Design the fixed upright of a folding stage stand. Heights count from its lower end.

Inside it slides a pole with a 24.2 mm guide at its foot. Guide and rubber buffer together reach 29 mm below the pole's end, and the buffer lands on a 4 mm cross pin whose top is at 257 mm. The pole needs 340 mm of travel. A 70 mm sleeve above the guide ends that travel against a liner lying on our part's upper end.

Outside sit two leg collars bored 28.9 mm. The lower one is held by the tip of an M6 screw at 19 mm, which pushes with up to 310 N along the tube. The upper one rests on the same cross pin with 110 N. Pin and screw point the same way. The top 22 mm stand in a clamp, also bored 28.9 mm, with an M6 set screw against the wall.

The piece is in full view and handled with damp hands. Four a year.

The bores round it and the guide inside it leave a narrow choice of tube. Cold-drawn precision steel tube of 28.575 x 2 mm fits both: 0.3 mm of play in the collars, and a bore of 24.575 mm, which gives the guide 0.4 mm. The 2 mm wall also stands up to the screw tips. At the lower collar 310 N on 6 x 2 mm is 26 MPa, little for S355.

The length follows from the stack: 257 to the top of the pin, 29 for guide and buffer, 340 of travel and 70 for the sleeve make 696 mm. I saw it at 700.

Two drillings remain. A 4 mm hole passes both walls at 255 mm for the pin. A 6.2 mm hole goes through one wall only, at 18.9 mm, and takes the tip of the M6 screw, so the lower collar is held by shape and not by friction. The tube is chromed after drilling, for looks and against damp hands.

CAD program (CadQuery, mm):

```python
"""Base tube."""

import cadquery as cq
from math import acos, cos, degrees, radians, sin

RIM = 1100  # reference height over the floor; CLAMP_LEVEL counts from it
BASE_D, BASE_WALL, BASE_L = 28.575, 2, 700  # thick enough for a screw's tip
BASE_BORE = BASE_D - 2 * BASE_WALL
CLAMP_LEVEL = -246
CLAMP_H = 42
CLAMP_SOCKET_L = 24
LINER_FLANGE = 2
LEG_L = 560
LEG_ANGLE = 46
LEG_KNEE = 180
BRACE_L = 180
HUB_H = 24
PIVOT_R = 29
LEG_STOP_D = 4
FOOT_R = 14
CLAMP_FOOT = RIM + CLAMP_LEVEL - CLAMP_H
BASE_TOP = CLAMP_FOOT + CLAMP_SOCKET_L - LINER_FLANGE
BASE_FOOT = BASE_TOP - BASE_L
SLIDER_Z = FOOT_R + LEG_L * cos(radians(LEG_ANGLE))
KNEE_R = PIVOT_R + LEG_KNEE * sin(radians(LEG_ANGLE))
KNEE_Z = SLIDER_Z - LEG_KNEE * cos(radians(LEG_ANGLE))
BRACE_ANGLE = degrees(acos((KNEE_R - PIVOT_R) / BRACE_L))
HUB_Z = KNEE_Z - BRACE_L * sin(radians(BRACE_ANGLE))
LEG_STOP_Z = SLIDER_Z - HUB_H / 2 - LEG_STOP_D / 2


def ring(outside, bore, length):
    return cq.Workplane("XY").circle(outside / 2).circle(bore / 2).extrude(length)


BASE_TUBE_HOLES = [(LEG_STOP_Z - BASE_FOOT, LEG_STOP_D)]
LOCK_HOLE = 6.2  # takes the tip of the fixed leg collar's screw


def tube(outside, bore, length, holes):
    part = ring(outside, bore, length)
    for z, d in holes:
        part = part.cut(
            cq.Workplane("YZ").center(0, z).circle(d / 2).extrude(outside, both=True)
        )
    return part


lock_hole = (
    cq.Workplane("YZ")
    .center(0, HUB_Z - BASE_FOOT)
    .circle(LOCK_HOLE / 2)
    .extrude(BASE_D)
)

result = tube(BASE_D, BASE_BORE, BASE_L, BASE_TUBE_HOLES).cut(lock_hole)
```
